This shell is the visible outer half of a walking toy's left leg, which swings 6° each way about a 4 mm hip rod. Taking that rod's axis and the leg's flat seam as datum, a 3 mm ankle pin lies 133 mm below, fixed in a foot 13 mm wide to each side of the seam, and ends at 16 mm; a strut, 7.6 mm deep from front to back and 6.2 mm wide with 8.8 mm hubs, swings inside the leg 14 mm ahead, on a 3 mm pin that is level with the ankle pin and ends flush with the foot; and a fixed fork stands 6.7 mm outside the seam at the rod. The inner half takes 2.6 x 8 mm screws from the body's side at 38 mm below and 103 mm below, 4.5 back, through tubes that reach 2.8 mm past the seam and have sockets, 5.6 mm wide and 0.8 deep, for this half's bosses. A shin guard has two sockets, 10.06 x 3.06 mm, facing the leg 31.5 mm ahead at 81 and 111 below, just outside the seam. The foot may be pushed with 30 N; 100,000 a year.

The leg needs a hollow shell that opens sideways from the seam, so I mould it in ABS, with 1.2 mm walls on thigh and calf. The hip eye is only 6.3 mm thick and clears the fork by 0.4. It runs on the rod with 0.1 mm of play.

At the ankle a blind 3.1 mm hole starts 13.3 mm from the seam and ends at 16.5. It carries the pin and also traps its end. A 30 N push at floor level, 42 mm lower, also pries against the strut 14 mm ahead, so the pin carries about 95 N. Half of that on the 3 x 2.3 mm where it bears is about 7 MPa.

Both screw bosses are in this half, with 2.2 mm pilot holes, so no screw shows from outside.

The shin guard sits on two flat pegs, 10 x 3 mm, that point forward along the seam. Lying on the parting plane, they leave the mould without a slide. Their shoulders set the guard's distance, and cement holds it.

The part in build123d (millimetres):

```python
"""Left leg outer.

x is forward, y is the height above the floor and z = 0 is the seam; the hip rod's axis is at x = -7, y = 175.
The shell is drawn toward +z and mirrored at the end, so that it lies at -z, which is outward on the left leg.
"""

import math
from itertools import combinations
from build123d import *

WALL, DRAFT, RIB_DRAFT = 1.4, 1.0, 0.6
SKIN, SKIN_GROOVE = 1.2, 0.3  # the thinner wall of thigh and calf, and the depth of its panel lines
PLAY = 0.2
RUN = 0.1
SKY = 70  # higher than any moulding
PILOT_D, CLEAR_D, BOSS_D, WELL_D, TUBE_D, SPIGOT = 2.2, 2.9, 5.4, 5.2, 7.6, 0.8
TONGUE_W, TONGUE_T, LAND = 10, 3, 2.9  # flat pegs that carry the shin guard, and the length without draft in the hip's hole
LEG_HALF = 18.3
HIP_Z = 175
ANKLE_Z = 42
LINK = 7  # the leg's pivots lie this far behind the middle, the strut's this far before it
HIP_ROD_D = 4
ROD_D = 3
CRANK_Z, THROW, CRANK_D = 160, 1.6, 9.6  # the crank that drives the leg, in a slot of the inner half
LEG_STOP = 7


def polar(r, angle, centre=(0, 0)):
    return centre[0] + r * math.cos(math.radians(angle)), centre[1] + r * math.sin(math.radians(angle))


def flip(points):
    return [(-p[0], *p[1:]) for p in points]


def whole(half):
    """A symmetric outline or set of corners from its right half."""
    return half + flip([p for p in half[::-1] if p[0]])


def rect(x0, x1, y0, y1, *radius):
    return [(x0, y0, *radius), (x1, y0, *radius), (x1, y1, *radius), (x0, y1, *radius)]


def turn(points, angle):
    c, s = polar(1, angle)
    return [(p[0] * c - p[1] * s, p[0] * s + p[1] * c, *p[2:]) for p in points]


def shift(points, dx, dy):
    return [(p[0] + dx, p[1] + dy, *p[2:]) for p in points]


def stroke(path, width=0.9):
    """The outline of a panel line along a path."""
    ways = [Vector(b[0] - a[0], b[1] - a[1]).normalized() for a, b in zip(path, path[1:])]
    sides = [(a + b) * (width / 2 / (1 + a.dot(b))) for a, b in zip(ways[:1] + ways, ways + ways[-1:])]
    return [(p[0] - s.Y, p[1] + s.X) for p, s in zip(path, sides)] + [(p[0] + s.Y, p[1] - s.X) for p, s in zip(path, sides)][::-1]


def shrink(points, by):
    """The outline moved inward; a third number at a corner is its radius."""
    sense = math.copysign(1, sum(a[0] * b[1] - a[1] * b[0] for a, b in zip(points, points[1:] + points[:1])))
    moved = []
    for before, p, after in zip(points[-1:] + points, points, points[1:] + points[:1]):
        a, b = Vector(p[0] - before[0], p[1] - before[1]).normalized(), Vector(after[0] - p[0], after[1] - p[1]).normalized()
        way = (a + b) * (sense * by / (1 + a.dot(b)))
        moved.append((p[0] - way.Y, p[1] + way.X, *(max(r - by * math.copysign(1, sense * a.cross(b).Z), 0.2) for r in p[2:])))
    return moved


def wire(points, z=0.0):
    """A closed outline of lines, rounded where a corner has a radius."""
    spots, corners = [Vector(p[0], p[1], z) for p in points], []
    for before, p, after, given in zip(spots[-1:] + spots, spots, spots[1:] + spots[:1], points):
        if len(given) < 3:
            corners.append([p])
            continue
        a, b, r = (before - p).normalized(), (after - p).normalized(), given[2]
        half = math.acos(a.dot(b)) / 2
        corners.append([p + a * (r / math.tan(half)), p + (a + b).normalized() * (r / math.sin(half) - r), p + b * (r / math.tan(half))])
    edges = []
    for corner, following in zip(corners, corners[1:] + corners[:1]):
        edges += [Edge.make_three_point_arc(*corner)] if len(corner) > 1 else []
        edges.append(Edge.make_line(corner[-1], following[0]))
    return Wire(edges)


def lumps(*shapes):
    """The solids of shapes and of lists of shapes."""
    return [s for shape in shapes if shape is not None for s in (lumps(*shape) if isinstance(shape, (list, tuple)) else shape.solids())]


def fused(*shapes):
    first, *rest = lumps(*shapes)
    return lumps(first.fuse(*rest)) if rest else [first]


def less(shapes, *tools):
    return lumps([s.cut(*lumps(*tools)) for s in lumps(shapes)]) if lumps(*tools) else lumps(shapes)


def prism(outline, z0, z1, draft=DRAFT, true_at=None):
    """An extrusion that narrows by its draft from z0 to z1; the outline holds at z0, or at true_at."""
    if not draft:
        return Solid.extrude(Face(wire(outline, z0)), (0, 0, z1 - z0))
    lean = math.tan(math.radians(draft)) * math.copysign(1, z1 - z0)
    return Solid.make_loft([wire(shrink(outline, lean * (z - (z0 if true_at is None else true_at))), z) for z in (z0, z1)], ruled=True)


def taper(length):
    return abs(length) * math.tan(math.radians(RIB_DRAFT))


def post(x, y, d, z0, z1, draft=0.0):
    """A round boss, pin or hole that is d across at z0 and narrows by its draft toward z1."""
    base, length = Plane((x, y, z0), x_dir=(1, 0, 0), z_dir=(0, 0, z1 - z0)), abs(z1 - z0)
    if not draft:
        return Solid.make_cylinder(d / 2, length, base)
    return Solid.make_cone(d / 2, d / 2 - length * math.tan(math.radians(draft)), length, base)


def turned(profile, x=0.0, y=0.0, z=0.0):
    """A profile (radius, z) revolved about an upright axis."""
    return Pos(x, y, z) * Solid.revolve(Plane.XZ * Face(wire(profile)), 360, Axis.Z)


def dome(x, y, z, r, high, foot=0.0):
    """A rivet head or knob of radius r that rises from z, on a shank that goes down to foot."""
    ball = (r * r + high * high) / (2 * high)
    side = Edge.make_three_point_arc((r, z), (math.sqrt(ball * high - high * high / 4), z + high / 2), (0, z + high))
    root = r + (z - foot) * math.tan(math.radians(DRAFT))
    rest = Wire.make_polygon([(0, z + high), (0, foot), (root, foot), (r, z)], close=False)
    return Pos(x, y, 0) * Solid.revolve(Plane.XZ * Face(Wire([side, *rest.edges()])), 360, Axis.Z)


def dot(a, b):
    return a[0] * b[0] + a[1] * b[1] + a[2] * b[2]


def facets(corners):
    """The planes (normal, distance) of a faceted block: its roof over the corners, and drafted sides round them."""
    roof, sides = [], []
    for a, b, c in combinations(corners, 3):
        p, q = [[v - u for u, v in zip(a, other)] for other in (b, c)]
        n = (p[1] * q[2] - p[2] * q[1], p[2] * q[0] - p[0] * q[2], p[0] * q[1] - p[1] * q[0])
        area = math.hypot(*n)
        if abs(n[2]) > 0.04 * area > 0:
            n = [v / math.copysign(area, n[2]) for v in n]
            if all(dot(n, k) <= dot(n, a) + 1e-6 for k in corners):
                roof.append((round(area, 6), n, dot(n, a)))
    for a, b in combinations(corners, 2):
        length = math.hypot(b[0] - a[0], b[1] - a[1])
        for way in (1, -1) if length else ():
            n = (way * (b[1] - a[1]) / length, way * (a[0] - b[0]) / length, 0)
            if all(dot(n, k) <= dot(n, a) + 1e-6 for k in corners):
                c, s = polar(1, DRAFT)
                n = (n[0] * c, n[1] * c, s)
                sides.append((round(length, 6), n, max(dot(n, k) for k in corners)))
    planes = []
    for size, n, d in sorted(sides, reverse=True) + sorted(roof, reverse=True):
        if all(dot(n, m) < 0.998 or size == other and dot(n, m) < 1 - 1e-9 for other, m, _ in planes):  # facets within 3.6 degrees are one
            planes.append((size, n, d))
    return [plane[1:] for plane in planes]


def block(corners, inset=0.0, blend=0.0, floor=0.0):
    """A faceted armour block that stands on the parting plane under its corners (x, y, z), its edges blended.
    With an inset it is the room inside, which runs on below the floor; with a negative one, a skin outside."""
    floor -= inset > 0
    radius = blend - inset if blend - inset > 0.3 and blend else 0
    planes = [(n, d - inset - radius) for n, d in facets(corners)] + [((0, 0, -1), (blend + 2 if radius else 0) - floor)]
    faces = []
    for k, (n, d) in enumerate(planes):
        flat = Plane(Vector(*n) * d, z_dir=n)
        ring = [tuple(flat.from_local_coords((u, v))) for u, v in rect(-900, 900, -900, 900)]
        for m, e in planes[:k] + planes[k + 1:]:
            kept = []
            for p, q in zip(ring, ring[1:] + ring[:1]):
                s, t = dot(m, p) - e, dot(m, q) - e
                kept += [p] if s <= 0 else []
                kept += [tuple(u + (v - u) * s / (s - t) for u, v in zip(p, q))] if s * t < 0 else []
            ring = kept
        ring = [p for p, q in zip(ring, ring[1:] + ring[:1]) if math.dist(p, q) > 1e-6]
        faces += [Face(Wire.make_polygon(ring))] if len(ring) > 2 else []
    solid = Solid(Shell(faces))
    return lumps(solid.offset_3d([], radius, kind=Kind.ARC).split(Plane.XY.offset(floor)))[0] if radius else solid


def slab(outline, high, bevel=0.0, drop=None):
    """The corners of a flat-topped block with a bevelled edge."""
    rim = [(x, y, high - (bevel if drop is None else drop)) for x, y in outline]
    return rim + [(x, y, high) for x, y in shrink(outline, bevel)] if bevel else rim


def swell(rows, inset=0.0):
    """A flowing half body, lofted along y through rows (y, x0, x1, height, fullness); 0.55 is an ellipse and 1 nearly square."""
    sections, lean, base = [], math.tan(math.radians(2 * DRAFT)), -1.0 * (inset > 0)
    for k, (y, x0, x1, high, full) in enumerate(rows):
        a, b = rows[max(k - 1, 0)], rows[min(k + 1, len(rows) - 1)]
        i0, i1, ih = (inset * math.hypot(1, (b[j] - a[j]) / (b[0] - a[0])) for j in (1, 2, 3))
        end = (k == 0) - (k == len(rows) - 1)
        x0, x1, high = x0 + i0, x1 - i1, high - ih
        middle, rise = (x0 + x1) / 2, high - base
        spot = lambda x, z: (x, y + end * (inset + lean * z), z)
        arcs = [Edge.make_bezier(spot(x, base), spot(x - way * lean * rise, base + full * rise),
                                 spot(middle + full * (x - middle) - way * lean * rise, high), spot(middle, high))
                for x, way in ((x0, -1), (x1, 1))]
        sections.append(Wire([*arcs, Edge.make_line(spot(x0, base), spot(x1, base))]))
    return Solid.make_loft(sections)


def sunk(skin, outlines, level, reach=22):
    """Panel lines and recesses: what lies above a smaller skin within the outlines."""
    return less([prism(o, level + reach, max(level - reach, -0.5), RIB_DRAFT, level) for o in outlines], skin)


def room(bodies, *kept):
    """The inside of a shell, less the bosses and ribs that stay in it."""
    return less(fused(bodies), *kept)


def stubs(*kept):
    """What stands of bosses and ribs beyond the parting plane."""
    return lumps([s.split(Plane.XY, keep=Keep.BOTTOM) for s in lumps(*kept) if s.bounding_box().min.Z < -0.01])


def rib(x0, x1, y0, y1, tip):
    """A rib that hangs from the inside of a shell down to its tip."""
    return prism(rect(x0, x1, y0, y1), tip, SKY, -RIB_DRAFT)


def pilot(x, y, mouth, floor):
    """The hole in which a screw cuts its thread, with a lead-in."""
    way, r = math.copysign(1, floor - mouth), PILOT_D / 2
    return turned([(0, mouth - way), (r + 0.3, mouth - way), (r + 0.3, mouth), (r, mouth + 0.4 * way), (r - taper(floor - mouth), floor), (0, floor)], x, y)


def bore(x, y, d, mouth, end, lead, land=0.0):
    """A hole for a rod or pin that is d across over its land and widens by its draft toward its end, with a lead-in at its mouth."""
    way, r = math.copysign(1, end - mouth), d / 2
    start = mouth + way * (lead + land)
    waist = [(r, mouth + way * lead), (r, start)] if land else [(r, start)]
    return turned([(0, mouth - way / 10), (r + lead + 0.1, mouth - way / 10), *waist, (r + taper(end - start), end), (0, end)], x, y)


def boss(x, y, tip):
    """A screw boss that hangs from the inside of a shell, cored to the wall."""
    spigot = [(BOSS_D / 2 - 0.05, tip), (BOSS_D / 2, 0)] if tip < 0 else [(BOSS_D / 2, tip)]
    return less(turned([(0, tip), *spigot, (BOSS_D / 2 + taper(SKY - tip), SKY), (0, SKY)], x, y), pilot(x, y, tip, SKY + 1))


def tube(x, y, tip):
    """The tube in the other half that meets a boss whose tip is at that level there."""
    return post(x, y, TUBE_D, -tip - SPIGOT, SKY, -RIB_DRAFT)


def well(x, y, tip):
    """In that tube: the socket for the boss, the screw's hole and the well for its head."""
    mouth, foot, top = (BOSS_D + PLAY) / 2, WELL_D / 2, WELL_D / 2 + taper(SKY)
    return turned([(0, -2), (mouth + 0.3, -2), (mouth, 0), (CLEAR_D / 2, 0), (CLEAR_D / 2, WALL), (foot, WALL), (top, WALL + SKY), (0, WALL + SKY)], x, y, -tip)


def tongue(root, shoulder, tip):
    """A flat peg along y on the parting plane, with shoulders and a lead-in."""
    half = TONGUE_W / 2
    return whole([(half + 1.5, root), (half + 1.5, shoulder), (half, shoulder), (half, tip - 0.8), (half - 0.6, tip)])


LEG_SCREWS = [(-7, 137, 2), (-11.5, 72, 2)]
THIGH = [(112, -13, 16, 12.5), (122, -16, 18.5, 15.6), (134, -18.5, 20.5, 17.6), (147, -19.5, 21, 18.1), (157, -18.5, 20, 17.2), (163, -17, 18.5, 14), (167.5, -15, 16, 9)]
CALF = [(51, -18.5, 16.5, 15.4), (58, -21, 17.5, 16.6), (74, -22.5, 18, 17.4), (88, -20.5, 18, 16.6), (97, -17.5, 17.5, 15.6)]
THIGH_FULL, CALF_FULL = 0.76, 0.88
KNEE = slab([(-17, 92), (17.8, 92), (17.8, 112), (12, 120.5), (-9, 120.5), (-17, 110)], 17, 3)
KNEE_AT, KNEE_RIBS = (0, 108.5), (93.5, 97.5, 101.5, 105.5, 109.5)
ANKLE_CUFF = slab([(-19, 39.5), (8, 39.5), (13.5, 44), (18, 50.5), (18, 55), (-19, 55)], 16.3, 1.2)  # its cheeks trap the strut's pin
ANKLE_BAND = slab(rect(-20.5, -8, 43.5, 49.5), 17.2, 1)
ANKLE_WAY = [(-17.2, 30), (-17.2, 48), (14, 49.5), (24, 49.5), (24, 30)]
THIGH_PANEL = stroke([(0.5, 158), (6.5, 155), (6.5, 134), (0.5, 131), (-7.5, 131), (-11, 135), (-11, 155), (-7.5, 158)])
HIP_KNUCKLE = [shift(whole(half), -LINK, 0) for half in ([(7.4, 150.5), (7.4, 165), (3.4, 168.3)], [(4.4, 160), (4.4, 177), (2.3, 179.2)])]  # its body and its eye, hidden in the toy's hip
HIP_EAR = [(-6, 168.9), (9, 168.9), (11.8, 171.4), (11.8, 178.6), (9, 181.4), (3.4, 181.4), (1.4, 178.2), (-6, 178.2)]  # on the inner half only; its slot round the rod that carries the strut is the leg's stop
HIP_OUT = 6.3
EAR_T = 3.6
TOWER_HALF = 13
STRUT_EYE = 7.6
SLOT_TIP, SLOT_WALL = 13.3, 2.6  # the walls of the crank's slot, on the inner half only
SHIN_PEGS = (64, 94)


def limb(rows, full, inset=0.0):
    return swell([(*row, full) for row in rows], inset)


def leg_half(outer):
    hip_high = HIP_OUT if outer else LEG_HALF
    knuckle = lambda inset: [block(slab(outline, hip_high), inset) for outline in HIP_KNUCKLE]
    slot = shift(rect(-(CRANK_D + PLAY) / 2, (CRANK_D + PLAY) / 2, -CRANK_D / 2 - THROW - 0.5, CRANK_D / 2 + THROW + 0.5, CRANK_D / 2 - 0.5), -LINK, CRANK_Z)
    slot_levels = [(SLOT_TIP - 0.5, 0), (LEG_HALF - 0.5, -taper(LEG_HALF - SLOT_TIP)), (LEG_HALF + 0.1, -0.6)]
    ankle_eye = turned([(0, 13.4), (3.4, 13.4), (3.6, 14.7), (6.4, 14.7), (6.3, 17.8, 0.5), (3.2, 17.9), (3, 18.6), (0, 18.6)], -LINK, ANKLE_Z)
    reach = 2 * LINK * math.sin(math.radians(LEG_STOP)) + ROD_D / 2
    stop_slot = rect(LINK - 1.75, LINK + 1.65, HIP_Z - reach, HIP_Z + reach, 1.6)
    inside = [limb(THIGH, THIGH_FULL, SKIN), limb(CALF, CALF_FULL, SKIN), block(KNEE, WALL), block(ANKLE_CUFF, WALL), knuckle(WALL),
              block(slab(rect(-12.4, 14.6, 46, 126), 9), WALL), block(slab(rect(-16, 16, 45, 58), 11.6, 2), WALL),
              block(slab(ANKLE_WAY, TOWER_HALF + 0.7), floor=-1), post(-LINK, ANKLE_Z, 14.6, 12, 14.7, DRAFT), block(slab(rect(LINK - STRUT_EYE / 2 - 0.7, LINK + STRUT_EYE / 2 + 0.6, 160, 172), 3.5), floor=-1)]
    kept = [[(boss if outer else tube)(*s) for s in LEG_SCREWS], rib(-LINK - 7, -LINK + 7, HIP_Z - 3.6, HIP_Z + 4, 0),
            rib(LINK - 4, LINK + 4, ANKLE_Z - 2, ANKLE_Z + 4.5, TOWER_HALF + 0.7)] + [rib(-LINK - CRANK_D / 2 - SLOT_WALL, -LINK + CRANK_D / 2 + SLOT_WALL, 151, HIP_Z, SLOT_TIP)] * (not outer)
    with BuildPart() as leg:
        add(less(limb(THIGH, THIGH_FULL), sunk(limb(THIGH, THIGH_FULL, SKIN_GROOVE), [THIGH_PANEL] * outer, 16, 6) if outer else None))
        add(lumps(limb(CALF, CALF_FULL), block(KNEE, 0, 1.5), block(ANKLE_CUFF), block(ANKLE_BAND), knuckle(0)))
        add([dome(*KNEE_AT, 17.6, 9.5, 0.5, 14), dome(*KNEE_AT, 18.4, 6.5, 1,
            16)] + [block(slab(rect(-20.3 + 0.6 * abs(k - 2), -12, z, z + 2.8), 10.3, 0.6), 0, 0.8) for k, z in enumerate(KNEE_RIBS)])
        add(block(slab([(-18.2, 94.2), (-19.2, 103), (-18.2, 111.6), (-12, 111.6), (-12, 94.2)], 9.4)))
        if not outer:
            add(less(prism(HIP_EAR, 0, LEG_HALF, true_at=LEG_HALF), prism(rect(-2.1, 20, 160, 190), -1, LEG_HALF - EAR_T), prism(stop_slot, 10, 20, -RIB_DRAFT, LEG_HALF - EAR_T)))
        add(room(inside, kept), mode=Mode.SUBTRACT)
        add(ankle_eye)
        add([bore(-LINK, HIP_Z, HIP_ROD_D + RUN, hip_high, -1, 0.3 if outer else 0.7, LAND),
             turned([(0, 13.3), (ROD_D / 2 + 0.45, 13.3), ((ROD_D + RUN) / 2, 13.7), ((ROD_D + RUN) / 2, 16.5), (0, 16.5)], -LINK, ANKLE_Z)], mode=Mode.SUBTRACT)
        if outer:
            add([prism(shift(turn(tongue(17, 24.5, 30.2), -90), 0, z), 0, TONGUE_T, 0) for z in SHIN_PEGS])
        else:
            add(stubs(kept))
            add([well(*s) for s in LEG_SCREWS] + [Solid.make_loft([wire(shrink(slot, by), z) for z, by in slot_levels], ruled=True)], mode=Mode.SUBTRACT)
    return leg.part


piece = leg_half(True)
about = Plane.XY

with BuildPart() as other:
    add(piece)
    mirror(about=about, mode=Mode.REPLACE)

result = other.part
```
